Nobody may take the cover off this switch enclosure unless the switch is OFF. The part sits inside the cover, round the shaft, and also clamps the handle's bezel from behind. Depths count from the cover's inner face toward the switch.

- Shaft: 12 mm square, 17 across its corners, with a cross pin 4 x 28 mm centred at depth 10. Seen from the front, the pin at OFF points from upper left to lower right at 45°; at ON it is 90° away. The cover leaves along the shaft.
- Round the shaft, a circlip needs 33 mm of width down to depth 2.5, and the handle's spindle reaches depth 6.
- Bezel: four tapping screws 4.2 x 22 from inside, 58 mm apart each way. The cover is 4 mm thick, with a 1.2 mm gasket gap beyond it.
- Load: 200 N pull on the cover at ON.
- Nothing that conducts may be added to the cover.

The pin must meet a wall when the cover is pulled, and pass it only at OFF. So the part is a shallow box, 74 mm square and 16 deep, open toward the cover, with a keyhole in its bottom.

The pin's rear edge lies at depth 12 and the bottom starts at 13.5. The cover can therefore lift only about 1.5 mm at ON. The round hole of 18.5 clears the shaft's corners. The slot, 5.5 x 30 mm at 45°, lets the pin through only within a few degrees of OFF. At 200 N each pin end presses with 100 N. The round pin touches the flat bottom only along a line of about 4.7 mm, where the pressure peaks at some 150 MPa and may leave a slight dent. Bending counts for more: 100 N at 7 mm from the well's wall, spread over some 14 mm of the 2.5 mm bottom, give about 50 MPa. Moist PA6-GF30 bears about twice that, so the bottom holds.

A well of 38 mm leaves room for circlip and turning pin. The screws sit in deep wells on 3 mm seats, so nearly 14 mm of each one reaches the bezel.

PA6-GF30, injection moulded, insulates and is tough. Walls of 2.5 mm and ribs of 1.8 carry the clamping force to the cover without thick sections.

The model, in CadQuery:

```python
"""Interlock plate. Clamps bezel and gasket from inside. The shaft's cross pin passes its keyhole only at OFF.

Z counts from the bottom's outer face toward the cover, whose inner face lies at Z = 16; Y points up."""

import cadquery as cq

DRAFT = 1
BORE_DRAFT = 0.5
ROOT_R, EDGE_R = 1, 1
SEAT_PLAY = 0.3  # here the fillet radius round the screws' seats
SIDES = (-1, 1)
M4_CLEAR = 4.5
THROW = 90
SHAFT_OFF = THROW / 2
BEZEL_SCREW_PITCH = 58
SCREW_WELL_D = 9.4
BEZEL_SCREWS = [(sx * BEZEL_SCREW_PITCH / 2, sy * BEZEL_SCREW_PITCH / 2) for sx in SIDES for sy in SIDES]
GASKET_W = 74
GASKET_R = 8
INTERLOCK_H, INTERLOCK_WALL, INTERLOCK_RIB, INTERLOCK_SEAT, INTERLOCK_WELL_D = 16, 2.5, 1.8, 3, 38
KEYHOLE_D = 18.5
KEYHOLE_SLOT = (5.5, 30)


def from_top():
    """A workplane on the open top of the plate, facing down into it."""
    return cq.Workplane(cq.Plane(origin=(0, 0, INTERLOCK_H), xDir=(1, 0, 0), normal=(0, 0, -1)))


def is_corner(edge):
    """False for the seams at which a boss's flat sides run smoothly into its round."""
    center = edge.Center()
    return all(abs(abs(v) - BEZEL_SCREW_PITCH / 2) > 0.01 for v in (center.x, center.y))


inside, boss = GASKET_W - 2 * INTERLOCK_WALL, SCREW_WELL_D + 2 * INTERLOCK_RIB
depth = INTERLOCK_H - INTERLOCK_WALL
cell = (inside - INTERLOCK_RIB) / 2
cell_pitch = cell + INTERLOCK_RIB

# Cells between the ribs, less the wall of the well and the screw bosses
well_wall = from_top().circle(INTERLOCK_WELL_D / 2 + INTERLOCK_WALL).extrude(depth, taper=-BORE_DRAFT)
boss_profile = cq.Sketch().rect(2 * boss, 2 * boss).vertices().fillet(boss / 2)
bosses = (
    from_top()
    .rarray(BEZEL_SCREW_PITCH + boss, BEZEL_SCREW_PITCH + boss, 2, 2)
    .placeSketch(boss_profile)
    .extrude(depth, taper=-BORE_DRAFT)
)
cells = (
    from_top()
    .rarray(cell_pitch, cell_pitch, 2, 2)
    .rect(cell, cell)
    .extrude(depth, taper=BORE_DRAFT)
    .cut(well_wall)
    .cut(bosses)
)
cells = cells.edges("not >Z").filter(is_corner).fillet(ROOT_R)

well = from_top().circle(INTERLOCK_WELL_D / 2).extrude(depth, taper=DRAFT).edges("<Z").fillet(ROOT_R)

screw_wells = (
    cq.Workplane("XY")
    .pushPoints(BEZEL_SCREWS)
    .circle(SCREW_WELL_D / 2)
    .extrude(INTERLOCK_H - INTERLOCK_SEAT, taper=DRAFT)
    .edges(">Z")
    .fillet(SEAT_PLAY)
)
screw_holes = cq.Workplane("XY").pushPoints(BEZEL_SCREWS).circle(M4_CLEAR / 2).extrude(INTERLOCK_H)

keyhole = cq.Workplane("XY").circle(KEYHOLE_D / 2).extrude(INTERLOCK_WALL)
keyhole_slot = (
    cq.Workplane("XY")
    .box(*KEYHOLE_SLOT, INTERLOCK_WALL, centered=(True, True, False))
    .edges("|Z")
    .fillet(ROOT_R)
    .rotate((0, 0, 0), (0, 0, 1), SHAFT_OFF)
)

plate = (
    from_top()
    .placeSketch(cq.Sketch().rect(GASKET_W, GASKET_W).vertices().fillet(GASKET_R))
    .extrude(INTERLOCK_H, taper=DRAFT)
    .edges("<Z")
    .fillet(EDGE_R)
    .cut(cells)
    .cut(well)
    .cut(screw_wells)
    .cut(screw_holes)
    .cut(keyhole)
    .cut(keyhole_slot)
)

result = plate
```
